- Closes a cell frame's top round a robot's base and locates the base, so an exchanged robot stands in the same place.
- Datum: the robot's axis; z = 0 is 50 mm below the frame's top.
- Base: foot Ø204 with an O-ring under it. Four M10 bolts at (±64, ±64) pass into the frame and take the robot's moment. Two Ø6 pins on a 90 mm radius, at 57° and 237°, must stand 8 mm up.
- Frame: M6 threads at (−82, −170), (82, −170) and (84, −70), and in its side face at x = −112, y = 76, z = 36.
- That side must be covered down to z = 0, for y from −100 to 100.
- A 14 mm cable, a 6 mm hose and a 5 mm cable pass at x = −50 to 10, y = −140 to −173.
- Chips and coolant; 1,000 a year.

The bolts carry the robot's moment into the frame, so the plate is only clamped between them. It needs to stay flat under the O-ring, resist coolant and hold two pins. Stainless 304, 4 mm thick, does that without paint, which would creep under the bolts.

It is laser cut, with one edge turned down 54 mm over a 5 mm inner radius to cover the frame's side. A sharp frame edge would run 2 mm into the inside of that bend and hold the plate off the frame, so the frame's designer is asked to round or chamfer the frame's top edge along that side by 6 mm, which clears the bend. Where the flat sheet runs on past the end of that edge, a 4 mm relief cut keeps the bend from tearing it.

A notch 72 mm wide, open to the edge, takes cable and hose. They can be laid in sideways with their plugs on.

The pin holes are reamed, and the pins are pressed into the full 4 mm. Three Ø9 holes in the top and two larger ones in the turned-down edge are spare.

The model, in OpenSCAD:

```openscad
// Mounting plate.

$fn = 96;
eps = 0.1;

CLEAR_6 = 6.6;
CLEAR_10 = 11;
PLATE = 4;
PLATE_TOP = 54;
PLATE_BEND = 5;  // inner radius; the frame's edge under it must be rounded or chamfered by 6
PLATE_X = [-116, 125];
PLATE_Y = [-180, 104];
PLATE_EAR = [-162, -168];
PLATE_WINDOW = [-60, 12, -108];
STAND_SCREWS = [[-82, -170], [82, -170], [84, -70]];
SPARE_HOLES = [[-82, -72], [-53, -97], [53, -97]];
SKIRT_SCREW = [76, 36];
SKIRT_HOLES = [[51, 17, 18], [3, 14, 12]];  // y, height, diameter
BASE_BOLTS = 64;
BASE_PINS = [90, 57, 6];  // radius, angle and diameter of two locating pins

x = PLATE_X[0];
r = PLATE + PLATE_BEND;

function polar(r, angle) = [r * cos(angle), r * sin(angle)];

function circle_of(count, r, start = 0) =
    [for (k = [0 : count - 1]) polar(r, start + 360 * k / count)];

function four(x, y) = [[x, y], [-x, y], [-x, -y], [x, -y]];

function arc(centre, r, from, to, steps = 24) =
    [for (k = [0 : steps]) centre + polar(r, from + (to - from) * k / steps)];

// The plate's flat face; left: where it ends on the side of the turned-down edge.
module plate_outline(left) {
    y0 = PLATE_Y[0];
    y1 = PLATE_Y[1];
    w0 = PLATE_WINDOW[0];
    w1 = PLATE_WINDOW[1];
    wy = PLATE_WINDOW[2];
    inner = x + r;
    polygon([
        [left, y1], [left, -y1], [inner + 3, -y1], [inner + 3, -y1 - PLATE],
        [x, -y1 - PLATE], PLATE_EAR, [PLATE_EAR[0], y0],
        [w0, y0], [w0, wy], [w1, wy], [w1, y0],
        [PLATE_X[1], y0], [PLATE_X[1], y1]
    ]);
}

// The turned-down edge with its bend, as (x, z).
module skirt_section() {
    centre = [x + r, PLATE_TOP - r];
    polygon(concat(
        [[x, 0]],
        arc(centre, r, 180, 90),
        [[x + r + eps, PLATE_TOP], [x + r + eps, PLATE_TOP - PLATE]],
        arc(centre, PLATE_BEND, 90, 180),
        [[x + PLATE, 0]]
    ));
}

module top_holes(points, d)
    for (p = points)
        translate([p[0], p[1], PLATE_TOP - PLATE - eps])
            cylinder(d = d, h = PLATE + 2 * eps);

module skirt_hole(y, z, d)
    translate([x - eps, y, z])
        rotate([0, 90, 0])
            cylinder(d = d, h = PLATE + 2 * eps);

module plate_holes() {
    top_holes(four(BASE_BOLTS, BASE_BOLTS), CLEAR_10);
    top_holes(STAND_SCREWS, CLEAR_6);
    top_holes(SPARE_HOLES, 9);
    top_holes(circle_of(2, BASE_PINS[0], BASE_PINS[1]), BASE_PINS[2]);
    skirt_hole(SKIRT_SCREW[0], SKIRT_SCREW[1], CLEAR_6);
    for (h = SKIRT_HOLES)
        skirt_hole(h[0], h[1], h[2]);
}

difference() {
    union() {
        translate([0, 0, PLATE_TOP - PLATE])
            linear_extrude(height = PLATE)
                plate_outline(x + r);
        rotate([90, 0, 0])
            linear_extrude(height = 2 * PLATE_Y[1], center = true)
                skirt_section();
    }
    plate_holes();
}
```
